A pool cleaner that weighs 17 kg with the water in it rolls into pool walls at 0.18 m/s, and needs a buffer on the upper half of each nose corner, 80,000 a year. Measured from the cover's lower edge, where another buffer begins below, the nose falls back 0.6 mm at a height of 8 mm, 4.5 mm at 28 mm and 8.3 mm at 39 mm; its wall is 2.8 mm thick, with level holes of 3.5 mm at heights of 8 and 28 mm. With their axles straight, the wheels beside it stand 3.5 mm ahead of the nose at the lower edge. The rear axle swings 2° to steer, which brings the left rear wheel to 4.8 mm ahead when the cleaner runs rear end first. The buffer has to touch first, in chlorinated water and full sun.

The blow is small: half of 17 kg times 0.18² is about 0.3 J. What sets the thickness is the wheels. A 4 mm bumper would stand 0.5 mm ahead of them while their axles are straight, but at the left rear corner the swung wheel would stand 0.8 mm ahead of the bumper and touch first. So the bumper is 5.5 mm thick, which puts it 0.7 mm ahead there and 2 mm ahead of a wheel whose axle is straight. After that much squeeze the wheels share the blow. I ask the lower buffer's designer for 5.5 mm too, to keep their joint flush.

I mould it in TPE, which gives under the blow and can also form its own fixings. Two studs of 3.4 mm end in barbs of 4.5 mm. The barbs squeeze through the 3.5 mm holes and spread behind the wall, so there are no screws to rust. Both studs point level although the nose curves, so they enter together in one push.

The back follows the nose's curve. The strip is 15.5 mm wide and 39 mm high, with a round top. Its outer edges, except at the joint with the lower buffer, have a 1.5 mm radius so that they don't catch on a liner.

CAD program (CadQuery, mm):

```python
"""Upper bumper. y runs outward from the cleaner's middle and z up from the pool floor; the cover's lower edge is at z = 68."""

import math
import cadquery as cq

SEAM = 67.5
WALL = 2.8
REVEAL = 0.5
CROWN = [(0, 194, 108, 127, 230, 112, 244), (22, 194, 108, 127, 230, 112, 243), (44, 195, 108, 130, 226, 114, 240),
         (64, 196, 108, 134, 220, 117, 233), (81, 198, 107, 142, 208, 123, 219), (91, 200, 107, 162, 181, 136, 188),
         (100, 201, 106, 174, 165, 145, 170), (110, 202, 106, 180, 157, 150, 161), (123, 202, 106, 182, 153, 153, 156),
         (138, 202, 106, 182, 152, 153, 155)]
NOSE = CROWN[-1][1]
SKIRT_IN = 1.5
BUMPER_W = 15.5
BUMPER_T = 5.5  # The swung left rear wheel stands 4.8 ahead of the nose
BUMPER_TOP = 107
UPPER_STUDS, STUD_D, STUD_HOLE, STUD_HEAD = (76, 96), 3.4, 3.5, 4.5


def stud(at, reach):
    """A pull-through stud whose barb lies reach from its root."""
    points = [(0, 0), (STUD_D / 2, 0), (STUD_D / 2, -reach), (STUD_HEAD / 2, -reach), (STUD_HEAD / 2, -reach - 0.6), (1.2, -reach - 3.4), (0, -reach - 3.4)]
    return cq.Workplane("XY", origin=at).polyline(points).close().revolve(360, (0, 0, 0), (0, 1, 0))


def bezier(points, t):
    n = len(points) - 1
    return sum((cq.Vector(p) * (math.comb(n, k) * t ** k * (1 - t) ** (n - k)) for k, p in enumerate(points)), cq.Vector())


def crown_row(u):
    """The shell's row at u, counted in control rows from the middle: a cubic B-spline over CROWN."""
    rows = [(-CROWN[1][0], *CROWN[1][1:]), *CROWN, tuple(2 * b - a for a, b in zip(*CROWN[-2:]))]
    k = min(int(abs(u)), len(CROWN) - 2)
    t = abs(u) - k
    weights = ((1 - t) ** 3, 3 * t ** 3 - 6 * t * t + 4, -3 * t ** 3 + 3 * t * t + 3 * t + 1, t ** 3)
    x, *rest = (sum(w * v for w, v in zip(weights, column)) / 6 for column in zip(*rows[k:k + 4]))
    return (math.copysign(x, u), *rest)


def crown_point(u, t, wall=0):
    """A point of the shell's rear half, t from 0 at the seam to 1 at the top, wall deep under the skin."""
    def skin(u, t):
        x, nose, brow, knee_y, knee_z, shoulder, top = crown_row(u)
        return bezier([(x, nose, SEAM), (x, nose - SKIRT_IN, brow), (x, knee_y, knee_z), (x, shoulder, top), (x, 0, top)], t)
    outward = (skin(u + 0.001, t) - skin(u - 0.001, t)).cross(skin(u, t - 0.001) - skin(u, t + 0.001)).normalized()
    return skin(u, t) - outward * wall


def bumper_curve(out=0):
    """Points (y, z) of the rear nose where a bumper lies, out from the skin."""
    return [(p.y, p.z) for p in (crown_point(7.6, k / 16, -out) for k in range(-1, 8))]


def nose_at(z, out=0):
    points = sorted(bumper_curve(out), key=lambda p: p[1])
    return next(a[0] + (b[0] - a[0]) * (z - a[1]) / (b[1] - a[1]) for a, b in zip(points, points[1:]) if a[1] <= z <= b[1])


def bumper_band(back, front):
    inner, outer = bumper_curve(back), bumper_curve(front)
    return (
        cq.Workplane("YZ")
        .spline(inner)
        .lineTo(*outer[-1])
        .spline(outer[::-1])
        .close()
        .extrude(BUMPER_W, both=True)
    )


def make_upper_bumper():
    near, tip = SEAM + REVEAL, BUMPER_TOP
    root = NOSE - 20
    outline = (
        cq.Sketch()
        .rect(tip - near + 0.6, BUMPER_W + 0.6)
        .vertices(">X")
        .fillet(BUMPER_W / 2)
    )
    piece = (
        cq.Workplane("ZX", origin=(0, root, (near + tip) / 2))
        .placeSketch(outline)
        .extrude(30, taper=0.8)
        .intersect(bumper_band(0, BUMPER_T))
    )
    piece = (
        piece.faces()
        .filter(lambda f: f.normalAt().y > 0.5)
        .sort(lambda f: f.Area())[-1]
        .edges()
        .filter(lambda e: e.Center().z - near > 1)
        .fillet(1.5)
    )
    for z in UPPER_STUDS:
        start = nose_at(z) + 2
        piece = piece.union(stud((0, start, z), start - nose_at(z + STUD_HOLE / 2, -WALL)))
    return piece


result = make_upper_bumper()
```
